The lower half of a carrying case holds a pen-shaped tester, two spare AAA cells (10.5 x 44.5 mm) and small magnets. Heights here run from the rim, where a lid of 222 x 101 mm with 12 mm corners meets it. The lid has a step that starts 3.7 mm inside the edge and is 3 mm deep, and a ceiling 10 mm up; a hinge strip 192 mm wide joins the rear wall 2.5 mm below the rim. Two lid catches, 30 mm wide and 60.5 mm either side of the middle, each bring a 10 mm wide, 1.4 mm thick bead to rest 4.5 mm behind the front face and 9.9 mm below the rim. The tester is 156 mm long, 24.5 mm wide and 20.5 mm high, with a 26.7 mm collar, 130 to 135.8 mm from its left end, that reaches 1.1 mm lower. The closed case must survive a 1 m fall at -10 °C; 50,000 a year, at low cost.

A fall in the cold and a low cost point to a double wall in HDPE, blow moulded in one shot with lid and hinge. The inner skin then forms every recess, and no fitted tray is needed.

The tester's bed lies 11 mm below the rim. Its top therefore stands 20.45 - 11 = 9.45 mm above the rim, 0.55 mm under the lid's ceiling. A deeper pocket clears the collar.

Beyond each end of the bed runs a slot 14 mm wide. A bridge in it carries a spare cell, whose top stays 3 mm below the deck. A tray of 47 x 22 mm takes magnets. The slots' floors are pressed onto the outer skin, 2 mm thick together, which stiffens the bottom.

Nothing in this half holds the spare cells down. The deck lies 3.5 mm below the rim, so 3.5 + 10 = 13.5 mm stay free under the lid's ceiling, more than a cell's 10.5 mm, and under a bare ceiling the cells leave their slots when the case is turned over or dropped. The lid's designer is therefore asked for a soft foam pad of 12 x 75 mm, 18 mm thick, on the ceiling over each cell, whose top lies 13.5 + 3 = 16.5 mm below it, so that the foam is squeezed by 18 - 16.5 = 1.5 mm. The slot has room for the pad: at the cell's top it is still 14 - 2 x 3 x tan 7° = 13.3 mm wide. The pad is nearly as long as the 80 mm slot, because the cell can slide along it. The magnets leave their tray in the same way, so the lid's designer is asked for a third pad, 54 x 52 mm and 15 mm thick, to press on the deck round the tray and cover the opening that runs from it to the tester. Common glues don't hold on HDPE, so all three pads need an adhesive made for polyethylene.

A lip 2.5 mm high enters the lid's step with 0.5 mm of play at its side and top. In front, each catch gets a recess with a lug. A tooth 3 mm thick hangs 1.3 mm below the lug, and a notch behind it receives the bead.

CAD program (FreeCAD, mm):

```python
"""Base. z = 0 is its underside, so the rim lies at z = BASE_H; the front faces -y."""

import math

import FreeCAD as App
import Part
from FreeCAD import Vector

CASE_L = 222
CASE_W = 101
CASE_R = 12
BASE_H = 25
SKIN, TACK, BLOW_HOLE = 1.2, 2, 2  # under the slots and the stem the two skins are pressed together to TACK
BAND_H, BAND_STEP, HEEL_R, FLOOR_R, BLEND = 4, 0.8, 4, 2, 1
WALL_DRAFT, POCKET_DRAFT = 3, 7
RIM_W = 4.2
LIP_W = 3.6
LIP_H = 2.5
DECK_Z, LEDGE_Z, PAD_CORNER = 21.5, 15, 5
CHANNEL_Y, CHANNEL_W, CHANNEL_L = -25, 30, 164
SLOT_W, SLOT_L, SLOT_R, END_SLOT_X, MID_SLOT_X = 14, 80, 4.5, 94, 31
BRIDGE_L, BRIDGE_Z = 30, 8
TROUGH_X, TROUGH_Y, TROUGH_L, TROUGH_W, TROUGH_Z = 26.5, 29, 47, 22, 12.5
STEM_Y, STEM_L, SHOULDER_W, SHOULDER_SLOPE = 15, 45, 26, 40
NUB_X, NUB_L, NUB_W = 10, 20, 3.5
VENTS, VENT_D, VENT_DEPTH = [(-62, 17), (13, 12), (67, 12)], 5.5, 0.15
BASE_NEEDLE = (58, 29.5)
NEEDLE_D = 1.4
NEEDLE_DEPTH = 0.4
LATCH_X, RECESS_W, RECESS_D, RECESS_Z, RECESS_SLOPE = 60.5, 36, 6, 22, 45
LUG_W, LUG_Z, TOOTH_W, TOOTH_H = 20, 14.5, 12, 1.3
TOOTH_Y, TOOTH_T, TOOTH_DRAFT, NOTCH_Y, NOTCH_W, NOTCH_H = 1.75, 3, 14, 4.45, 2.5, 1.7
HINGE_DROP = 2.5
PEN_X = -79.5
PEN_Z = 21.25
BODY_W = 24.5
BODY_H = 14.5
COLLAR_X = 130
COLLAR_L = 5.8
CAP_W = 23.5


def drafted(points, corner, grow, height, taper, edge):
    """A block on a counterclockwise outline with round corners, grown by grow, that narrows to a rounded top."""
    points = [Vector(x, y, 0) for x, y in points]
    shrink = height * math.tan(math.radians(taper))
    corners = []
    for i, point in enumerate(points):
        before = (point - points[i - 1]).normalize()
        after = (points[(i + 1) % len(points)] - point).normalize()
        axis = before.cross(after)
        radius = math.copysign(corner, axis.z)  # negative in an inside corner
        inward = [Vector(-d.y, d.x, 0) for d in (before, after)]
        centre = point + (inward[0] + inward[1]) * (radius / (1 + inward[0].dot(inward[1])))
        start, end = [
            (centre - n * (radius + grow), centre - n * (radius + grow - shrink) + Vector(0, 0, height))
            for n in inward
        ]
        corners.append((start, end, centre, axis, math.degrees(before.getAngle(after))))

    sides = []
    for i, (start, end, centre, axis, angle) in enumerate(corners):
        following = corners[(i + 1) % len(corners)][0]
        sides.append(Part.makeLine(*start).revolve(centre, axis, angle))
        sides.append(Part.Face(Part.makePolygon([end[0], following[0], following[1], end[1], end[0]])))

    caps = []
    for z in (0, height):
        rim = [e for f in sides for e in f.Edges if all(abs(v.Z - z) < 1e-6 for v in e.Vertexes)]
        caps.append(Part.Face(Part.Wire(rim)))

    shell = Part.makeShell(sides + caps)
    shell.sewShape()
    block = Part.makeSolid(shell)
    if edge > 0:
        top = max(block.Faces, key=lambda f: f.CenterOfMass.z)
        block = block.makeFillet(edge, top.Edges)
    return block


def plug(x, y, length, width, corner, z0, z1, edge, grow=0, taper=POCKET_DRAFT):
    """A block with round corners that narrows from z0 to a rounded end at z1, grown all round by grow."""
    a, b = length / 2, width / 2
    outline = [(-a, -b), (a, -b), (a, b), (-a, b)]
    block = drafted(outline, corner, grow, abs(z1 - z0) + grow, taper, edge + grow)
    if z1 < z0:
        block.rotate(Vector(0, 0, 0), Vector(1, 0, 0), 180)
    block.translate(Vector(x, y, z0))
    return block


def inset(by, z0, z1, edge, grow, taper):
    """A plug that follows the case's outline, set in by so much."""
    return plug(0, 0, CASE_L - 2 * by, CASE_W - 2 * by, CASE_R - by, z0, z1, edge, grow, taper)


def recess(x, skin):
    """A latch's recess in the base's front wall, under a sloping roof."""
    above = Part.makeBox(2 * RECESS_W, CASE_W, CASE_W, Vector(-RECESS_W, -CASE_W / 2, skin))
    above.rotate(Vector(0, 0, 0), Vector(1, 0, 0), -RECESS_SLOPE)
    above.translate(Vector(x, -CASE_W / 2, RECESS_Z))
    return plug(x, -CASE_W / 2, RECESS_W, 2 * RECESS_D, 4, 0, BASE_H, 0, skin, 1).cut(above)


def mouth(half, wall, x):
    """The edges that a latch's recess leaves in the outer wall, above the underside."""
    return [
        e
        for e in half.Edges
        if abs(e.CenterOfMass.x - x) < RECESS_W / 2 + 0.5
        and e.CenterOfMass.z > 0.01
        and wall.distToShape(Part.Vertex(e.valueAt((e.FirstParameter + e.LastParameter) / 2)))[0] < 1e-3
    ]


def tub(height, skin, recesses=()):
    """The outside of a case half, less skin: a band at the rim over drafted walls."""
    half = inset(BAND_STEP, height - BAND_H / 2, 0, HEEL_R, -skin, WALL_DRAFT)
    for x in recesses:
        wall = half.Shells[0]
        half = half.cut(recess(x, skin))
        if not skin:
            half = half.makeFillet(BLEND, mouth(half, wall, x))
    return half.fuse(inset(skin, height - skin, height - BAND_H + skin / 2, 0, 0, 0))


def openings(half, z):
    """The edges of the openings in the flat faces at one height."""
    flat = [
        f
        for f in half.Faces
        if isinstance(f.Surface, Part.Plane) and abs(f.Surface.Axis.z) > 0.9999 and abs(f.CenterOfMass.z - z) < 1e-4
    ]
    return [e for f in flat for w in f.Wires if not w.isSame(f.OuterWire) for e in w.Edges]


def foot(skin):
    """The radius at a pocket's floor; on the air's side the two skins meet in a corner."""
    return -skin if skin else FLOOR_R


def nest(skin):
    """The recess in the base's deck, seen from below: the pen's channel with three slots behind it."""
    outer, inner = END_SLOT_X + SLOT_W / 2, END_SLOT_X - SLOT_W / 2
    left, right = -MID_SLOT_X - SLOT_W / 2, -MID_SLOT_X + SLOT_W / 2
    end, side = SLOT_L / 2, -CHANNEL_Y - CHANNEL_W / 2
    points = [
        (-outer, -end),
        (-inner, -end),
        (-inner, side - PAD_CORNER),
        (-inner + PAD_CORNER, side),
        (left, side),
        (left, -end),
        (right, -end),
        (right, side),
        (inner - PAD_CORNER, side),
        (inner, side - PAD_CORNER),
        (inner, -end),
        (outer, -end),
        (outer, end),
        (-outer, end),
    ]
    block = drafted(points, SLOT_R, skin, DECK_Z - TACK + skin, POCKET_DRAFT + skin / 2, 0 if skin else FLOOR_R)
    block.rotate(Vector(0, 0, 0), Vector(1, 0, 0), 180)
    block.translate(Vector(0, 0, DECK_Z))
    return block


def base_form(skin=0):
    """The base as a solid; with skin, the air space in it."""
    front, bed, low = -CASE_W / 2, PEN_Z - BODY_H / 2, SKIN
    thin = 0.8 * skin  # the skin stretches over what stands proud
    base = tub(BASE_H, skin, (-LATCH_X, LATCH_X))
    base = base.fuse(inset(RIM_W, BASE_H - BAND_H / 2, BASE_H + LIP_H - skin / 3, BLEND + skin / 3, -thin, WALL_DRAFT))
    for x in (-LATCH_X, LATCH_X):
        base = base.fuse(plug(x, front + 5.1, LUG_W - skin / 2, 10, 2 + skin / 2, BASE_H - BAND_H / 2, LUG_Z, 0.5, -thin, 1))
        if not skin:  # the tooth is a fold of the skin, between the lug's front and the notch
            base = base.fuse(plug(x, front + TOOTH_Y, TOOTH_W, TOOTH_T, 1.4, LUG_Z + 0.5, LUG_Z - TOOTH_H, 1, taper=TOOTH_DRAFT))
        base = base.cut(plug(x, front + NOTCH_Y, TOOTH_W, NOTCH_W, 1, LUG_Z, LUG_Z + NOTCH_H, 0.7, skin))  # room for the flap's bead
    base = (
        base.cut(inset(RIM_W + LIP_W, BASE_H + LIP_H, DECK_Z, 0, skin, POCKET_DRAFT))
        .cut(nest(skin))
        .cut(plug(TROUGH_X, TROUGH_Y, TROUGH_L, TROUGH_W, SLOT_R, DECK_Z, TROUGH_Z, 3, skin))
    )
    if not skin:
        base = base.makeFillet(BLEND, openings(base, BASE_H + LIP_H) + openings(base, DECK_Z))
    base = base.fuse(
        plug(0, CHANNEL_Y + 1, 2 * END_SLOT_X - SLOT_W, CHANNEL_W + 9, 3, low, LEDGE_Z, 1.5, -thin, WALL_DRAFT)  # the channel's floor
    ).fuse(
        plug(NUB_X, SLOT_L / 2 + 1, NUB_L, 2 * NUB_W + 2, 2.5, TROUGH_Z - 2, DECK_Z - 0.5 - skin / 3, BLEND + skin / 3, -thin, 5)
    )
    for x in (-END_SLOT_X, END_SLOT_X):
        base = base.fuse(plug(x, 0, 2 * SLOT_W - 1, BRIDGE_L, 4.5, low, BRIDGE_Z, FLOOR_R, -skin, 20))
    base = (
        base.cut(plug(0, CHANNEL_Y, CHANNEL_L, BODY_W, SLOT_R, LEDGE_Z, bed, 0.9, skin))  # the pen's bed
        .cut(plug(PEN_X + COLLAR_X + COLLAR_L / 2, CHANNEL_Y, 2 * COLLAR_L, CAP_W, 4, LEDGE_Z, bed - 1.5, BLEND, skin))  # room for its collar
        .cut(plug(MID_SLOT_X, 4, SHOULDER_W, 52, 8, DECK_Z + 1, LEDGE_Z + 0.5, BLEND, skin, SHOULDER_SLOPE))
        .cut(plug(MID_SLOT_X, STEM_Y, SLOT_W, STEM_L, SLOT_R + skin / 2, DECK_Z - 1, TACK, foot(skin), skin, POCKET_DRAFT + skin / 2))
    )
    if not skin:
        for x, y in VENTS:
            base = base.cut(Part.makeCylinder(VENT_D / 2, 2 * VENT_DEPTH, Vector(x, y, DECK_Z - VENT_DEPTH)))
        needle = Part.makeCylinder(NEEDLE_D / 2, 2 * NEEDLE_DEPTH, Vector(*BASE_NEEDLE, DECK_Z - NEEDLE_DEPTH))
        base = base.cut(needle)
    return base.removeSplitter()


form = base_form()
air = base_form(SKIN)
height = BASE_H

blow_hole = Part.makeCylinder(
    BLOW_HOLE / 2, 3 * SKIN, Vector(CASE_L / 2 - 1.5 * SKIN, 0, height - HINGE_DROP), Vector(1, 0, 0)
)

result = form.cut(air).cut(blow_hole)
Part.show(result)
```
